Between the centre block and each end cylinder of an air-driven acid pump we need a ring that encloses a 142 mm bellows. It also passes the tie rods' clamp force to steel straps that hold the bellows' flange: 13 kN, and an estimated 18 kN hot.

Heights are from the straps' outer face.

- Straps: load them about 76 mm from the axis, and nowhere else.
- Block: 180 mm bore, face at 6 mm. The face must carry no clamp force. A 180 × 3 mm O-ring lies in a 188 mm rebate with its floor at 3.9 mm.
- Cylinder: 180 mm bore, 200 mm outside, face at 46 mm. An equal O-ring and rebate, floor at 48.5 mm.
- Four 9.9 mm rods slide through on a 160 mm circle.

The air inside reaches 0.3 MPa, the pumped liquid 100 °C. There is acid fume outside. We need 400 a year.

This ring has to hold air, live in acid fume and load the straps at one radius. I turn it from thick 6061 aluminium tube, drill the rod holes and have it coated with baked fluororesin against the fume. The sizes hold over the coat. A chip would let the fume at the aluminium, so each ring is looked over before assembly.

The 145 mm bore leaves 1.5 mm round the bellows. At 100 °C the PTFE bellows grows 0.7 mm outward and the ring 0.1 mm, which leaves 0.9 mm. A land from 145 to 158 mm across stands 0.6 mm proud and presses the straps at a mean radius of 75.8 mm. Less the rod holes it has about 2,900 mm², so 18 kN gives 6.2 MPa.

The shoulder sits at 6.4 mm, 0.4 mm clear of the block, so all the clamp force goes through the land. It leaves the O-ring 2.5 mm, a squeeze of 0.5 mm. Spigots of 179.7 mm centre the ring in both neighbours. At 100 °C the PTFE block's bore grows about 0.8 mm away from its spigot all round, and the clamp's friction then holds the ring in place.

The 12 mm rod holes leave 1 mm round each rod. Across two of them the body carries 0.3 × (145 + 24) / (2 × 15.5) = 1.6 MPa. That is from the air alone. The clamp force comes in from the cylinder's face at a mean radius of 97 mm, 21 mm outside the land, and tends to roll the ring with 18,000 × 21 / 2π = 60,000 N mm. The body's section through a hole has 15.5 × 39.6² / 6 = 4,050 mm³, so that gives 15 MPa, counting on no help from friction or the cylinder's bore. PP would need no coat, but it yields at about 10 MPa at 100 °C and creeps at much less, and a ring that rolls can close the 0.4 mm gap and load the block.

So the ring is aluminium. With the air's 1.6 MPa it carries about 17 MPa. Baking the coat can soften 6061, but even fully annealed it yields at about 55 MPa. Its modulus is 69,000 MPa, and the section through a hole has a second moment of 15.5 × 39.6³ / 12 = 80,200 mm⁴. Counting that section all the way round, at a mean radius of 86 mm, the outer edge, 24 mm outside the land, sinks by 60,000 × 86 × 24 / (69,000 × 80,200) = 0.02 mm. The 0.4 mm gap stays open.

The model, in CadQuery:

```python
"""Intermediate ring. The land on its inner spigot presses the steel straps onto the bellows' flange.

z runs outward from the middle of the block; the straps' outer face, from which the brief measures, is at z = 29.
The ring is 6061 aluminium with a baked fluororesin coat; the sizes hold over the coat.
"""

import cadquery as cq

EDGE = 0.5
BARREL_D = 200
DIAGONAL = 45
HEAD_END = 35
RING_END = 75
SPIGOT_D = 179.7
SPIGOT_L = 4
RING_BORE = 145
TAKE_UP = 0.4  # the ring stands clear of the block, so that all the clamp force goes through the straps
RING_START = HEAD_END + TAKE_UP
BASE_Z = 24
HALF_RING_T = 5
LAND_D = 158
RELIEF = 0.6
ROD_CIRCLE = 160
ROD_HOLE = 12
BASE_TOP = BASE_Z + HALF_RING_T


def disc(d, z0, z1):
    return cq.Workplane("XY", origin=(0, 0, z0)).circle(d / 2).extrude(z1 - z0)


barrel = disc(BARREL_D, RING_START, RING_END).faces("<Z or >Z").edges().chamfer(EDGE)
spigot = disc(SPIGOT_D, BASE_TOP + RELIEF, RING_END + SPIGOT_L).faces("<Z or >Z").edges().chamfer(EDGE)
land = disc(LAND_D, BASE_TOP, BASE_TOP + RELIEF)

ring = (
    barrel.union(spigot)
    .union(land)
    .cut(disc(RING_BORE, BASE_TOP, RING_END + SPIGOT_L))
    .faces(">Z")
    .workplane(origin=(0, 0, 0))
    .polarArray(ROD_CIRCLE / 2, DIAGONAL, 360, 4)
    .hole(ROD_HOLE)
)

result = ring
```
